A thin-walled stainless make-up tank, 400 long, 255 high and 1.5 thick, has to hang by its back on two horizontal rails, and this piece is the link, 200 a year. The rails are 2.5 thick and take M6 × 10 screws from their outer side, at the corners of a rectangle 200 wide and 210 high, whose centre lies 13 to one side of the middle of the tank's back and 12.5 above it; the screws must not touch the tank. Full, the tank weighs about 140 N, and the air round it is damp.

A 1.5 mm wall can't hold a thread, so a thicker plate is welded to the tank's back and carries the threads. It is 304 stainless like the tank, for a sound weld and no rust, laser-cut and passivated after welding.

The thickness comes from the screws. An M6 × 10 passes 2.5 of rail and enters 7.5, so an 8 plate gives it thread all the way and stops it 0.5 short of the tank. The four holes are tapped before welding, because the tank's back then closes them.

The plate is 280 × 236, which leaves 13 from the holes to the upper and lower edges; the upper edge stands 3 above the tank. A round bite of 89 radius in each side narrows the middle to 192 and saves 0.6 kg. The load is far below what four M6 screws hold.

The part in FreeCAD (millimetres):

```python
"""Saddle. The origin is the centre of the four screws, on the face against the tank; y is up and z runs toward the rails.
SADDLE_X and SADDLE_Z are that centre's place in the whole product, and cancel out here."""

import FreeCAD as App
import Part
from FreeCAD import Vector

TAP6 = 6
SADDLE_X, SADDLE_Z, SADDLE_T = 317, 565, 8
SADDLE_SCREWS = [(SADDLE_X + dx, SADDLE_Z + dz) for dx in (-100, 100) for dz in (-105, 105)]

side_cut = Part.makeCylinder(89, SADDLE_T, Vector(370 / 2, 0, 0))
side_cuts = [side_cut, side_cut.rotated(Vector(0, 0, 0), Vector(0, 0, 1), 180)]

plate = Part.makeBox(280, 236, SADDLE_T, Vector(-280 / 2, -236 / 2, 0))
screw_holes = [
    Part.makeCylinder(TAP6 / 2, SADDLE_T, Vector(x - SADDLE_X, z - SADDLE_Z, 0))
    for x, z in SADDLE_SCREWS
]

result = plate.cut(screw_holes + side_cuts).removeSplitter()
Part.show(result)
```
